A freezer door is a steel pan, 1,146 mm wide inside, whose plastic inner panel lies 20 mm below the pan's rim; this part fills that step along the top and the bottom edge, meets two upright ones at the corners and carries the gasket, 6,000 times a year. The gasket's back is 26 mm wide and centred 26 mm from the pan's side, and it is held by a dart with a neck 3.8 mm wide and 2 mm long and a barb 5.4 mm wide and 4 mm long. It must be replaceable by hand, the door's inner side is cold while the rim is warm, and the bottom part also hides a 20 × 10 × 3 mm magnet close to its outer edge.

The same section is needed all along, with a shaped groove and little heat flow from rim to panel. That points to a hollow PVC extrusion with 2 mm walls. It is 20 mm deep to fill the step and 42 mm wide, so the gasket's back lies on it with 3 mm left on the inner side.

The groove's mouth is 4 mm wide: the neck fits, and the soft 5.4 mm barb has to squeeze through. Behind it a pocket 6 mm wide and 5 mm deep lets the barb open again. A pull brings the gasket out without tools.

Both ends are sawn at 45°, so groove and gasket run round the corner without a step. A bar of 1,146 mm, just what the pan measures inside, has no play and jams if either is slightly off. This one is therefore 1,145 mm long, which leaves 0.5 mm at each end. The designer of the upright ones is asked to shorten them by 1 mm too, as they are just as long as the pan is high inside; the corners still close. Groove and gasket then lie 0.5 mm further in, which matters little to a soft gasket 26 mm wide. The hollow beside the groove takes the magnet, which is slid in from the end and glued to the outer wall before the corner is closed.

The model, in build123d:

```python
"""Retainer rail, drawn face down: y runs inward from its outer edge, the gasket's face is at z = 0 and the panel's side at z = 20."""

from build123d import *

SIDES = (1, -1)
W = 1148
SKIN = 1
RETAINER_W = 42
RETAINER_D = 20
RETAINER_WALL = 2
DOOR_IN_W = W - 2 * SKIN
GASKET_U = 26
GROOVE_W = 4
GROOVE_D = 6
PLAY = 1  # lets the bar into the pan, half at each end


def window(x0, x1, y0, y1, r=0, grow=0, z=0):
    """A rectangle by its edges, grown all round."""
    with BuildSketch() as sketch:
        with Locations(((x0 + x1) / 2, (y0 + y1) / 2)):
            RectangleRounded(x1 - x0 + 2 * grow, y1 - y0 + 2 * grow, r + grow) if r else Rectangle(x1 - x0 + 2 * grow, y1 - y0 + 2 * grow)
    return sketch.sketch.moved(Pos(Z=z))


def retainer_section():
    wall, groove = RETAINER_WALL, (GASKET_U - GROOVE_W / 2, GASKET_U + GROOVE_W / 2, 0, GROOVE_D)
    with BuildSketch() as section:
        add(window(0, RETAINER_W, 0, RETAINER_D))
        add(window(0, RETAINER_W, 0, RETAINER_D, grow=-wall), mode=Mode.SUBTRACT)
        add(window(*groove[:2], wall + 1, GROOVE_D, grow=wall + 1))
        add([window(*groove), window(*groove[:2], wall + 1, GROOVE_D, grow=1)], mode=Mode.SUBTRACT)
    return section.sketch


long = DOOR_IN_W - PLAY
section = retainer_section()
long = long

with BuildPart() as bar:
    with BuildSketch(Plane.YZ):
        add(section)
    extrude(amount=long / 2, both=True)
    for s in SIDES:
        split(bisect_by=Plane((s * long / 2, 0, 0), z_dir=(-s, -1, 0)))

result = bar.part
```
